A small camera drone looks forward through a panel in its nose, which must hold the camera on axis, shade its lens, carry a trim ring and close the frame's opening; 100,000 are made a year. Measured from the lens axis at the frame's ledge, forward positive, the opening is 22.6 by 14.4 mm with 3.1 mm corners, the nose skin bows on a 46.8 mm radius to 2.5 mm at the middle, and two posts to hook behind have inner faces 10.2 mm either side of the axis and rear faces at -4.5. The camera is 8.5 mm square and 3.5 mm deep behind a barrel 7 mm across and 1.8 mm long, whose front belongs at +0.3, with a lens 3 mm across standing 0.9 mm out of it; foam behind pushes it lightly forward from a wall at -6, and the ring, 11.8 mm outside, 9 inside and 1.2 thick, seats at +1.8.

Everything here lines up on the lens, so one ABS moulding, drawn along the lens axis, carries camera, ring and hooks.

The face is 22.4 by 14.2 mm, which leaves a 0.1 mm seam all round, and follows the nose's bow. Behind the middle it is thinned to a skin of about 1 mm.

The camera pushes into an 8.7 mm square pocket. Four crush ribs stand 8.42 mm apart, so they grip the 8.5 mm body by 0.04 mm a side and centre it. The barrel's front rests on a shoulder round the lens hole, and the foam keeps it there. Ahead of the lens, a stepped hood opens from 3.4 to 7 mm.

The ring drops into a 12 mm seat over an 8.8 mm spigot and is cemented.

Two hooks, 4 mm high at the root, catch the posts by 0.3 to 0.4 mm. Their barbs need a slide on each side of the mould. A push on the nose goes into the ledge, not into the hooks.

CAD program (FreeCAD, mm):

```python
"""Nose panel. The lens axis is at x = 0, z = 16.2, and the frame's ledge at y = -29.4; forward is -y, and up is +z."""

import math
import FreeCAD as App
import Part
from FreeCAD import Vector

DRAFT = 0.8
CREASE = 14.8
NOSE = (-32, -29.6, -26.8)
BARB = 0.5
CATCH_PLAY = 0.15
PANEL_W, PANEL_H, PANEL_R, LENS_Z = 22.4, 14.2, 3, 16.2
LEDGE_Y, POST_X, POST_Y = -29.4, (10.2, 11.9), -24.9
BEZEL_OD = 11.8
BEZEL_ID = 9
BEZEL_Y = -31.2
CAMERA_W = 8.5
CAMERA_Y = -29.7
SLOPE = math.tan(math.radians(DRAFT))


def block(x, y, z):
    """A box between the given pairs of coordinates."""
    (x0, x1), (y0, y1), (z0, z1) = sorted(x), sorted(y), sorted(z)
    return Part.makeBox(x1 - x0, y1 - y0, z1 - z0, Vector(x0, y0, z0))


def both_sides(shape):
    return [shape, shape.mirror(Vector(0, 0, 0), Vector(1, 0, 0))]


def outline(points):
    """A closed polygon through 3D points."""
    return Part.makePolygon(points + points[:1])


def slab(points, height):
    """An upright prism on an XY outline, centred on the height of the lens."""
    face = Part.Face(outline([Vector(x, y, LENS_Z - height / 2) for x, y in points]))
    return face.extrude(Vector(0, 0, height))


def turned(points):
    """A solid of revolution about the lens axis, from (radius, y) points."""
    face = Part.Face(outline([Vector(r, y, LENS_Z) for r, y in points]))
    return face.revolve(Vector(0, 0, LENS_Z), Vector(0, 1, 0), 360)


def rectangle(width, y):
    """A square around the lens axis."""
    w = width / 2
    return outline([Vector(sx * w, y, LENS_Z + sz * w) for sx, sz in ((1, 1), (-1, 1), (-1, -1), (1, -1))])


def rounded_rectangle(width, height, radius, y):
    """A rectangle around the lens axis, with its corners rounded."""
    arcs = []
    for start, sx, sz in ((0, 1, 1), (90, -1, 1), (180, -1, -1), (270, 1, -1)):
        cx, cz = sx * (width / 2 - radius), LENS_Z + sz * (height / 2 - radius)
        angles = [math.radians(start + a) for a in (0, 45, 90)]
        arcs.append([Vector(cx + radius * math.cos(a), y, cz + radius * math.sin(a)) for a in angles])
    edges = []
    for i, arc in enumerate(arcs):
        edges.append(Part.LineSegment(arcs[i - 1][2], arc[0]).toShape())
        edges.append(Part.Arc(*arc).toShape())
    return Part.Wire(edges)


def nose_skin(inset):
    """The nose's bow at the height of the lens, as an upright cylinder."""
    sag = NOSE[1] - NOSE[0]
    radius = (CREASE ** 2 + sag ** 2) / (2 * sag)
    return Part.makeCylinder(radius - 0.1 - inset, 30, Vector(0, NOSE[0] + radius, 0))


PANEL_HOOK_X, PANEL_HOOK_H = POST_X[0] - 0.2, 4


def make_nose_panel():
    x, catch = PANEL_HOOK_X, POST_Y + 0.1 + CATCH_PLAY
    hook = slab([(x - 1.06, LEDGE_Y - 0.3), (x, LEDGE_Y - 0.3), (x, catch), (x + BARB, catch), (x + BARB, catch + 0.15), (x - 0.1, catch + 1), (x - 1, catch + 1)],
                PANEL_HOOK_H)
    lean = 6.2 * SLOPE
    side = outline([Vector(0, LEDGE_Y - 0.4, LENS_Z - PANEL_HOOK_H / 2), Vector(0, LEDGE_Y + 5.8, LENS_Z - PANEL_HOOK_H / 2 + lean),
                    Vector(0, LEDGE_Y + 5.8, LENS_Z + PANEL_HOOK_H / 2 - lean), Vector(0, LEDGE_Y - 0.4, LENS_Z + PANEL_HOOK_H / 2)])
    hook = hook.common(Part.Face(side).extrude(Vector(20, 0, 0)))

    # a rib that centres the camera; the foam behind it keeps it on its shoulder
    x = CAMERA_W / 2 - 0.04
    crush = slab([(x, CAMERA_Y - 0.2), (x + 0.5, CAMERA_Y - 0.2), (x + 0.5, CAMERA_Y + 3.9), (x + 0.2, CAMERA_Y + 3.9), (x, CAMERA_Y + 3.3)], 1.2)

    part = Part.Face(rounded_rectangle(PANEL_W, PANEL_H, PANEL_R, LEDGE_Y)).extrude(Vector(0, -4, 0))
    part = part.common(nose_skin(0))
    part = part.cut(nose_skin(1).common(block((-8.6, 8.6), (-40, 0), (0, 30))))
    part = part.fuse(turned([(0, BEZEL_Y), (6.7, BEZEL_Y), (6.7, CAMERA_Y - 0.5), (6.2, CAMERA_Y), (0, CAMERA_Y)]))
    part = part.cut(turned([(0, -34), (BEZEL_OD / 2 + 0.1, -34), (BEZEL_OD / 2 + 0.1, BEZEL_Y), (0, BEZEL_Y)]))  # seat of the bezel
    spigot = BEZEL_ID / 2 - 0.1
    part = part.fuse(turned([(0, BEZEL_Y - 1), (spigot - 0.2, BEZEL_Y - 1), (spigot, BEZEL_Y - 0.8), (spigot, BEZEL_Y), (0, BEZEL_Y)]))

    # pocket of the camera
    width, inset = CAMERA_W + 2.7, 5.3 * SLOPE
    part = part.fuse(Part.makeLoft([rounded_rectangle(width, width, 1, CAMERA_Y - 1.3),
                                    rounded_rectangle(width - 2 * inset, width - 2 * inset, 1 - inset, CAMERA_Y + 4)], True, True))
    part = part.cut(Part.makeLoft([rectangle(CAMERA_W + 0.2, CAMERA_Y),
                                   rectangle(CAMERA_W + 0.2 + 2 * 5 * SLOPE, CAMERA_Y + 5)], True, True))
    part = part.multiFuse([crush.rotated(Vector(0, 0, LENS_Z), Vector(0, 1, 0), turn) for turn in (0, 90, 180, 270)])
    part = part.cut(turned([(0, -34), (3.5, -34), (3.5, BEZEL_Y - 0.8), (3, BEZEL_Y - 0.25), (2.7, BEZEL_Y - 0.25), (1.7, CAMERA_Y - 0.7), (1.7, CAMERA_Y + 1),
                            (0, CAMERA_Y + 1)]))  # stepped lens hood
    return part.multiFuse(both_sides(hook)).removeSplitter()


result = make_nose_panel()
Part.show(result)
```
